The housing that joins a robot's wrist to its tool drive. Depths run down from the wrist bracket's flat underside, about one vertical axis.

- Bracket: 170 mm bore, 210 mm outside, eight M8 threads on a 191 mm circle.
- Servo motor, inside the bracket: flange seat 6 mm above the underside, 110 mm pilot, four M8 on a 145 mm circle.
- Reducer: seat at 59 mm depth, body 130 mm across reaching 35 mm up from it, flange 159 mm across below it, sixteen M6 on a 145 mm circle.
- A turning tool flange, 160 mm across, begins at 83 mm depth.
- It carries 120 kg and a peak torque of 1,029 N m.
- The gear space holds grease, which must be refilled and vented from outside. A gauge must fix the tool's zero position with an 8 mm key.
- Low mass matters. 200 a year.

Everything here shares one axis, so the housing is turned. I choose thick 6061-T6 tube, since the part rides at the end of the arm.

A 169.96 mm spigot, 6 mm high, centres it in the bracket and carries the motor's seat. The flange below is 210 across and 14 thick, with eight M8 screws. At peak torque they share 1,029 ÷ 0.0955 = 10.8 kN, which their friction holds.

Below the flange the barrel is 174 across. That leaves 2 mm beside the screw heads and 6.5 mm of wall round the reducer's flange. Inside, bores of 110, 130 and 161 centre the motor, centre the reducer and clear its flange. The foot ends at 81 mm, 2 mm above the tool flange.

Two M8 ports, 90° apart, enter the gear space for nipple and vent. A notch 8 wide and 5 deep in the foot takes the gauge.

CAD program (FreeCAD, mm):

```python
"""Wrist barrel. z points up its axis, and the bracket's underside lies at z = -104."""

import math
import FreeCAD as App
import Part
from FreeCAD import Vector

LEAD = 0.8  # lead-in chamfers
SLIP = 0.04  # comes off a spigot
PITCH = {3: 0.5, 4: 0.7, 5: 0.8, 6: 1, 8: 1.25, 10: 1.5, 12: 1.75, 16: 2, 20: 2.5, 24: 3, 25: 1.5}
TAP_DRILL = {3: 2.5, 4: 3.3, 5: 4.2, 6: 5, 8: 6.8, 10: 8.5, 12: 10.2, 16: 14, 20: 17.5, 24: 21, 25: 23.5}
CLEARANCE = {3: 3.4, 4: 4.5, 5: 5.5, 6: 6.6, 8: 9, 10: 11, 12: 13.5, 16: 17.5, 20: 22, 24: 26}
DRILL_POINT = 118
FLIP = App.Placement(Vector(0, 0, 0), App.Rotation(Vector(1, 0, 0), 180))


def polar(radius, angle):
    return radius * math.cos(math.radians(angle)), radius * math.sin(math.radians(angle))


def ring(count, d, z=0, start=0):
    return [App.Placement(Vector(*polar(d / 2, start + 360 * k / count), z), App.Rotation()) for k in range(count)]


def turned_over(spots):
    return [spot * FLIP for spot in spots]


SMALL = {"pilot": 110, "pcd": 145, "screw": 8}  # 1.5 kW, 7.2 N m
WRIST_GEAR = {"outside": 159, "body": 130, "pcd": 145, "count": 16, "screw": 6}
PORT = 8
PORT_DEEP = 10
NOTCH = (8, 5, 12)  # wide, deep, long: a key gauge goes into this notch and the one that faces it in the tool flange
WRIST_R = 105
WRIST_BORE = 170
BRACKET_FOOT = -104
WRIST_MOTOR_FACE = -98
WRIST_SEAT = -163
BARREL_OUT, BARREL_FOOT, BARREL_FLANGE, BARREL_FLOOR, BARREL_PCD = 174, -185, 14, -120, 191


def revolved(points):
    """A half section through (radius, z), revolved about z."""
    wire = Part.makePolygon([Vector(r, 0, z) for r, z in points + points[:1]])
    return Part.Face(wire).revolve(Vector(0, 0, 0), Vector(0, 0, 1), 360)


def stepped(*steps, inside=False, lead=LEAD):
    """(radius, z) along a shaft or bore of steps (diameter, from, to), with its outside corners chamfered."""
    way, points = (1 if inside else -1), []
    for k, (d, low, high) in enumerate(steps):
        for other, z, along in ((k - 1, low, 1), (k + 1, high, -1)):
            rise = (steps[other][0] - d) / 2 * way if 0 <= other < len(steps) else 2 * lead
            cut = min(lead, rise / 2)
            corner = [(d / 2 + way * cut, z), (d / 2, z + along * cut)] if cut > 0 else [(d / 2, z)]
            points += corner[::along]
    return points


def point_of(d):
    return d / 2 / math.tan(math.radians(DRILL_POINT / 2))


def tapped(size, depth):
    """What a blind tapped hole takes away, down from its mouth at the origin."""
    core, deep = TAP_DRILL[size], depth + 3 * PITCH[size]
    return revolved([(0, -deep - point_of(core)), (core / 2, -deep), (core / 2, -depth), (size / 2, -depth), (size / 2, 0), (0, 0)])


def port_hole():
    """A tapped port with a flat seat, drilled through to the bore."""
    core, through = TAP_DRILL[PORT], (BARREL_OUT - WRIST_GEAR["body"]) / 2
    return revolved([(0, -through), (core / 2, -through), (core / 2, -PORT_DEEP), (PORT / 2, -PORT_DEEP),
                     (PORT / 2, 0), (12 / 2, 0), (12 / 2, 2), (0, 2)])


def at(spots, tool):
    return [tool.transformed(spot.toMatrix()) for spot in spots]


BARREL_OUTSIDE = stepped((BARREL_OUT, BARREL_FOOT, BRACKET_FOOT - BARREL_FLANGE),
                         (2 * WRIST_R, BRACKET_FOOT - BARREL_FLANGE, BRACKET_FOOT),
                         (WRIST_BORE - SLIP, BRACKET_FOOT, WRIST_MOTOR_FACE), lead=1.5)
BARREL_INSIDE = stepped((WRIST_GEAR["outside"] + 2, BARREL_FOOT, WRIST_SEAT),
                        (WRIST_GEAR["body"], WRIST_SEAT, BARREL_FLOOR),
                        (SMALL["pilot"], BARREL_FLOOR, WRIST_MOTOR_FACE), inside=True)
CASE_SPOTS = turned_over(ring(WRIST_GEAR["count"], WRIST_GEAR["pcd"], WRIST_SEAT, 180 / WRIST_GEAR["count"]))
BARREL_SCREW_SPOTS = ring(8, BARREL_PCD, BRACKET_FOOT - BARREL_FLANGE, 22.5)
BARREL_PORTS = [App.Placement(Vector(0, 0, 0), App.Rotation(Vector(0, 0, 1), a))
                * App.Placement(Vector(BARREL_OUT / 2 - 1, 0, BARREL_FLOOR - 7), App.Rotation(Vector(0, 1, 0), 90))
                for a in (0, 90)]
MOTOR_SPOTS = ring(4, SMALL["pcd"], WRIST_MOTOR_FACE, 45)

wide, deep, long = NOTCH
notch = Part.makeBox(wide, 2 * long, 2 * deep, Vector(-wide / 2, BARREL_OUT / 2 - long, BARREL_FOOT - deep))
clear = Part.makeCylinder(CLEARANCE[8] / 2, BARREL_FLANGE + 2, Vector(0, 0, -1))

barrel = revolved(BARREL_OUTSIDE + BARREL_INSIDE[::-1])
barrel = barrel.cut(notch)
barrel = barrel.cut(
    at(CASE_SPOTS, tapped(WRIST_GEAR["screw"], 2 * WRIST_GEAR["screw"] + 2))
    + at(BARREL_SCREW_SPOTS, clear)
    + at(MOTOR_SPOTS, tapped(SMALL["screw"], 19))
    + at(BARREL_PORTS, port_hole())
)

result = barrel
Part.show(result)
```
